This upright carries the tray and the stop-button housing of an indoor waiter robot; five are needed a year. Heights are from its foot, which stands on a base plate with two M5 screws 20 mm apart, left and right. The housing sits on top at 616 mm, on two more such screws. Flat plates bear on its left and right sides, 40 mm apart, with M5 bolts across: gussets at 26 and 102 mm, tray arms at 356, 411 and 569 mm. A screen holder bears on the front, 10 mm ahead of the centre line, with two M5 screws 20 mm apart at 289 mm and a strap 10 mm behind the centre line. Six 1.2 mm wires enter from the front at 66 mm and leave at the top. At 128 mm it passes an opening 44 mm wide that starts 11 mm ahead of the centre line; a shell stands 27 mm behind. The tray puts 98 N up to 312 mm ahead.

The side plates want 40 mm and the holder and strap want 20 mm, which is a stock slotted extrusion, 40 x 20. It is aluminium 6063-T6, sawn to 616 mm.

The tray bends it across its thin side: 98 N x 312 mm = 31 N m. With about 13,000 mm⁴ and 10 mm to the outer fibre that gives 24 MPa, far below yield. The 254 mm between the upper gusset bolt and the lowest arm bolt bend about 0.5°.

The two round cores lie 20 mm apart, so they are tapped M5, 16 mm deep, at both ends. Gussets and arms get 5.5 mm holes right through, because bolts through holes can't slide down as nuts in the slots could. Two more go from front to back for the holder.

The wires use the hollow between the cores. They enter by a 6 mm hole in the front wall and pass ahead of the cross bolts.

The part in FreeCAD (millimetres):

```python
"""Mast."""

import FreeCAD as App
import Part
from FreeCAD import Vector

CLEAR = {2.5: 2.8, 3: 3.4, 4: 4.5, 5: 5.5, 6: 6.6}
SKIRT_H = 220
FLOOR_GAP = 40
TOP_Z, TOP_T = FLOOR_GAP + SKIRT_H, 3
BASE_Z, BASE_T = 125, 4
DECK_Z, CEILING_Z = BASE_Z + BASE_T, TOP_Z - TOP_T
WIRE_HOLE = 6
GRID, SLOT_W, SLOT_LIP, SLOT_ROOM, SLOT_DEPTH, SLOT_FLOOR, CORE_D = 20, 6.2, 1.8, 11, 6.1, 5.7, 4.2
END_THREAD = 16
MAST_TOP = 745  # just above the tray's rim, so that a hand on the buttons has little leverage
MAST_L = MAST_TOP - DECK_Z
MAST_PORT_Z, MAST_PORT_D = 195, WIRE_HOLE  # the six wires enter the mast here
GUSSET_BOLT = 26
HOLDER_SCREW_Z = TOP_Z + 158
TRAY_Z = 720
TRAY_ARM_HOLES = (22, 180, 235)

MAST_CORES = [s * GRID / 2 for s in (-1, 1)]
MAST_BOLT_ZS = [DECK_Z + GUSSET_BOLT, CEILING_Z - GUSSET_BOLT, *(TRAY_Z - down for down in TRAY_ARM_HOLES)]


def prism(points, length):
    """A polygon in the XY plane, extruded upwards."""
    corners = [Vector(x, y, 0) for x, y in points]
    return Part.Face(Part.makePolygon(corners + corners[:1])).extrude(Vector(0, 0, length))


def extrusion(cells, length):
    """A 20 x 20 or 40 x 20 slot-6 extrusion."""
    half, shoulder = GRID / 2, GRID / 2 - SLOT_DEPTH + (SLOT_ROOM - SLOT_FLOOR) / 2
    side = [(SLOT_W / 2, half), (SLOT_W / 2, half - SLOT_LIP), (SLOT_ROOM / 2, half - SLOT_LIP), (SLOT_ROOM / 2, shoulder), (SLOT_FLOOR / 2, half - SLOT_DEPTH)]
    centres = [GRID * (k - (cells - 1) / 2) for k in range(cells)]
    slots = [(x, turn) for x in centres for turn in (0, 180)] + [(centres[0], 90), (centres[-1], 270)]

    bar = Part.makeBox(GRID * cells, GRID, length, Vector(-GRID * cells / 2, -half, 0))
    bar = bar.makeFillet(1.5, [e for e in bar.Edges if e.BoundBox.ZLength > length / 2])

    slot = prism(side[::-1] + [(-x, y) for x, y in side], length)
    cuts = [slot.rotated(Vector(0, 0, 0), Vector(0, 0, 1), turn).translated(Vector(x, 0, 0)) for x, turn in slots]
    cuts += [Part.makeCylinder(CORE_D / 2, length, Vector(x, 0, 0)) for x in centres]
    if cells == 2:
        quarter = [(SLOT_DEPTH, SLOT_FLOOR / 2), (2.7, SLOT_FLOOR / 2 + SLOT_DEPTH - 2.7), (2.7, half - SLOT_LIP)]
        upper = quarter + [(-x, y) for x, y in reversed(quarter)]
        cuts.append(prism(upper + [(-x, -y) for x, y in upper], length))
    return bar.cut(cuts)


mast = extrusion(2, MAST_L)
holes = []
for x in MAST_CORES:
    for z, way in ((0, 1), (MAST_L, -1)):
        holes.append(Part.makeCylinder(5 / 2, END_THREAD, Vector(x, 0, z), Vector(0, 0, way)))  # M5
    # for the screen holder
    holes.append(Part.makeCylinder(CLEAR[5] / 2, GRID, Vector(x, GRID / 2, HOLDER_SCREW_Z - DECK_Z), Vector(0, -1, 0)))
for z in MAST_BOLT_ZS:
    # for gussets and tray arms
    holes.append(Part.makeCylinder(CLEAR[5] / 2, 2 * GRID, Vector(GRID, 0, z - DECK_Z), Vector(-1, 0, 0)))
holes.append(Part.makeCylinder(MAST_PORT_D / 2, GRID / 2, Vector(0, -GRID / 2, MAST_PORT_Z - DECK_Z), Vector(0, 1, 0)))

result = mast.cut(holes).removeSplitter()
Part.show(result)
```
